A robot's forearm turns about its own length. This gear sits on the rear end of the forearm's hollow spindle and drives it. Distances are in mm from the spindle's end face, forward positive.

- Spindle: 70 outside; six M6 threads on a 57 circle.
- Motor carrier behind: its front fits over a 70 pilot, meets the pilot's end at -38, and is held by the same six screws.
- Oil seal lip: 70 diameter, -30 to -22.
- Tapered bearing: inner ring, 70 bore, starts at 22 with a 1 mm shim before it. This part pushes on it with 8 kN preload.
- Pinion: 16 teeth, module 1, shift +0.3, centre distance 84, from -18 to 6; ratio 9.5.
- A wheel 85.4 across turns on the pinion's axis from 6 to 16.
- Two 12.7 mm shafts pass through, 9.8 either side of the axis.
- 90 Nm peak, 280°/s, oil; 1,000 a year.

One piece does four jobs here: gear, seal track, bearing clamp and spacer for the motor carrier. The ratio sets 152 teeth. At 90 Nm the tooth force is 90 / 0.076 = 1.2 kN on a 14 mm face, an easy load, but case-hardened and ground teeth keep their play small. The blank is turned from 16MnCr5 and hobbed.

Ahead of the teeth a skirt fits over the spindle and reaches the shim. It is 79 mm outside, which clears the neighbouring wheel by 1.8 mm. The 8 kN preload presses its 4.5 mm wall at about 8 MPa.

Behind the teeth the 70 mm hub carries the seal and ends as the carrier's pilot. Its 44 mm bore passes both shafts. The six screw holes leave 3.2 mm of steel to the bore and to the outside alike.

The model, in CadQuery:

```python
"""Roll wheel. Z runs forward along the forearm; the spindle's end face is at z = -30."""

import math
import cadquery as cq

SLIP = 0.04
SHIM = 1
LEAD_IN = 0.6
CLEAR = {3: 3.4, 4: 4.5, 5: 5.5, 6: 6.6, 8: 9, 10: 11, 16: 18, 20: 22}
B32914 = (70, 100, 20)
SEAL_70 = (70, 85, 8)
ROLL_WHEEL = (1, 152, -0.3)
BACKLASH = 0.03


def tip(gear):
    return gear[0] * (gear[1] + 2 + 2 * gear[2])


def polar(radius, angle):
    return radius * math.cos(math.radians(angle)), radius * math.sin(math.radians(angle))


REAR_BEARING_AT = -8
ROLL_WHEEL_AT = -46
ROLL_WHEEL_TO = -32
SPINDLE_REAR = -30
HUB_END = -68


def half_tooth(gear, radius, backlash=BACKLASH):
    """Half the angle of a 20 degree involute tooth at this radius, in degrees."""
    module, count, shift = gear
    pitch, pressure = module * count / 2, math.radians(20)
    here = math.acos(min(pitch * math.cos(pressure) / radius, 1))
    thickness = module * (math.pi / 2 + 2 * shift * math.tan(pressure)) - backlash
    return math.degrees(thickness / (2 * pitch) + math.tan(pressure) - pressure - math.tan(here) + here)


def tooth_gaps(gear, start, end):
    """The ring of metal that the hob takes out of a blank."""
    module, count, _ = gear
    top, root = tip(gear) / 2 + 0.05, tip(gear) / 2 - 2.25 * module
    middle = 0.6 * root + 0.4 * top

    def at(radius, side, tooth):
        return polar(radius, 360 * tooth / count + side * half_tooth(gear, radius))

    ring = cq.Workplane("XY", origin=(0, 0, start)).circle(top + 1).moveTo(*at(root, -1, 0))
    for k in range(count):
        if k:
            ring = ring.lineTo(*at(root, -1, k))
        ring = (
            ring.threePointArc(at(middle, -1, k), at(top, -1, k))
            .lineTo(*at(top, 1, k))
            .threePointArc(at(middle, 1, k), at(root, 1, k))
        )
    return ring.close().extrude(end - start)


hub_radius = (SEAL_70[0] - SLIP) / 2
tip_radius = tip(ROLL_WHEEL) / 2
front = REAR_BEARING_AT - SHIM

blank = (
    cq.Workplane("XZ")
    .polyline([
        (hub_radius, HUB_END),
        (hub_radius, ROLL_WHEEL_AT),
        (tip_radius, ROLL_WHEEL_AT),
        (tip_radius, ROLL_WHEEL_TO),
        (79 / 2, ROLL_WHEEL_TO),
        (79 / 2, front),
        (B32914[0] / 2, front),
        (B32914[0] / 2, SPINDLE_REAR),
        (44 / 2, SPINDLE_REAR),
        (44 / 2, HUB_END),
    ])
    .close()
    .revolve(360, (0, 0, 0), (0, 1, 0))
)

# outer corners are chamfered
blank = blank.edges("%CIRCLE").edges(cq.selectors.RadiusNthSelector(-1)).chamfer(LEAD_IN)
blank = blank.faces("<Z or >Z").edges().chamfer(LEAD_IN)
blank = blank.edges("%CIRCLE").edges(cq.selectors.RadiusNthSelector(0)).edges(">Z").chamfer(LEAD_IN)

spindle_screws = (
    cq.Workplane("XY", origin=(0, 0, HUB_END))
    .polarArray(57 / 2, 30, 360, 6)
    .circle(CLEAR[6] / 2)
    .extrude(SPINDLE_REAR - HUB_END)
)

result = blank.cut(spindle_screws).cut(tooth_gaps(ROLL_WHEEL, ROLL_WHEEL_AT, ROLL_WHEEL_TO))
```
